Children sit above a bicycle's rear wheel with their feet beside it. This guard keeps feet and coats out of the spokes on the left, where the brake is. Datum: rear axle, middle of the bike. The feet stand on a board 6 mm below the axle, from 101 out, that runs from 292 behind to 172 ahead.

It must fit between the mudguard, 35 mm out, and these members, to which it can be held:
- an 18 mm tube running fore and aft, 75 out and 366 up
- a 16 mm tube, 84 out and 52 up, from 196 behind forward to the axle
- a 14 mm tube that rises from the 16 mm one, 180 behind, to the 18 mm one, 280 behind
- the chainstay, 35 mm high and 20 wide, centred 4 below the axle, running from 72 ahead, 79.5 out to 445 ahead, 37 out

The brake caliper stands in the way. It reaches from 46 behind to 22 ahead, up to 111 above the axle, and from 40 to 67.5 out. Its disc, 180 mm across, turns on the axle 52 to 54 out. The arm of a frame lock, 49 out, starts 163 ahead, 160 to 182 up, and rises forward at 24°. Loads are a child's foot or a coat. Mud and sun are constant. 3,000 a year.

A foot should be pushed back gently, so the guard is a flexible sheet rather than a rigid panel: polypropylene, 1.5 mm thick, cut in one stroke with a steel-rule die. It must be a black, UV-stabilised grade, as plain polypropylene turns brittle in constant sun. It lies flat and needs no forming.

The sheet is about 530 mm long and 350 mm high and follows the open space between the upper tube, the lower tube and the chainstay. Over the brake the lower edge rises into a bay. Its top is about 127 mm above the axle, 16 mm over the caliper, and runs from 56 mm behind to 38 mm ahead, so the sheet can flex without rubbing on it.

Ahead of the caliper the edge keeps clear of the disc. With its corners 60 and 78 mm ahead it would come within 80 mm of the axle and lap the disc by up to 10 mm, only 6 to 9 mm outside it, and a light push would make it rub. So the corners are 75 and 98 mm ahead, which leaves 7 mm round the disc.

Behind the axle the sheet runs down to the axle's height, from 110 to 280 mm behind. The feet stand level with the axle and the spokes reach 266 mm from it, so if the lower edge stayed 68 mm up and ended 185 mm back, a heel could get in below and behind the sheet. The lower strap goes through two slots, the second 8 mm below the first. With that strap alone, the rear corner would hang loose 175 mm behind it, where a heel could push it into the spokes. So the sheet also has a strap to the 14 mm tube, 195 mm behind and 100 mm up, through two slots along the tube with an 8 mm web between them. That still leaves the corner loose, 85 mm behind this strap and 100 mm below it, and a push with a heel must show on the first sheet that it stays out of the spokes.

It is tied on with seven 10 mm straps through nine slots of 15 × 5 mm: three along the top, two at the lower tube, two at the 14 mm tube and two at the chainstay. Each strap holds an 8 mm web, between its slot and the edge or between its two slots, so a pull doesn't tear it out. All outer corners are rounded to 8 mm.

The model, in FreeCAD:

```python
"""Brake side guard.

x runs forward from the axle, y up the sheet from 21 above the axle, and z toward the wheel.
At y = 0 the sheet stands 64 out from the middle of the bike; it leans in by 3.8 degrees toward its top.
"""

import FreeCAD as App
import Part
from FreeCAD import Vector

GUARD_T = 1.5
STRAP_WIDE = 10
WEB = 8
GUARD_TOP, GUARD_LOW, GUARD_FOOT = 330, 47, -21  # behind the axle the sheet runs down to the axle's height
GUARD = [(-268, GUARD_TOP), (-252, 190), (-280, GUARD_FOOT), (-110, GUARD_FOOT), (75, GUARD_LOW), (98, 0), (252, 0), (208, 160), (192, 178), (162, GUARD_TOP)]
CALIPER_BAY = [(-74, GUARD_LOW), (-56, 106), (38, 106)]  # clear of the caliper and the disc
TOP_STRAPS, LOW_STRAP, STAY_STRAPS = (-130, 20, 130), -105, (135, 212)
TUBE_STRAP, TUBE_LEAN = (-195, 79), 17.7  # on the 14 mm tube, which leans back

GUARD_SLOTS = [*((x, GUARD_TOP - WEB - 2.5) for x in TOP_STRAPS), (LOW_STRAP, GUARD_LOW + WEB + 2.5), (LOW_STRAP, GUARD_LOW - 2.5),
               *((x, WEB + 2.5) for x in STAY_STRAPS)]
corners = [*GUARD[:4], *CALIPER_BAY, *GUARD[4:]]


def round_corners(plate, radius):
    upright = [e for e in plate.Edges if e.BoundBox.ZLength > GUARD_T / 2]
    return plate.makeFillet(radius, upright)


def make_slot(x, y, length, width):
    box = Part.makeBox(length, width, GUARD_T, Vector(x - length / 2, y - width / 2, -GUARD_T / 2))
    return round_corners(box, 1)


slots = [make_slot(x, y, STRAP_WIDE + 5, 5) for x, y in GUARD_SLOTS]

# along the 14 mm tube, with a web between them
tube_slots = [make_slot(x, 0, 5, STRAP_WIDE + 5) for x in (-(WEB + 5) / 2, (WEB + 5) / 2)]
for slot in tube_slots:
    slot.rotate(Vector(0, 0, 0), Vector(0, 0, 1), TUBE_LEAN)
    slot.translate(Vector(*TUBE_STRAP, 0))

outline = Part.makePolygon([Vector(x, y, -GUARD_T / 2) for x, y in [*corners, corners[0]]])
sheet = Part.Face(outline).extrude(Vector(0, 0, GUARD_T))

result = round_corners(sheet, 8).cut(slots + tube_slots)
Part.show(result)
```
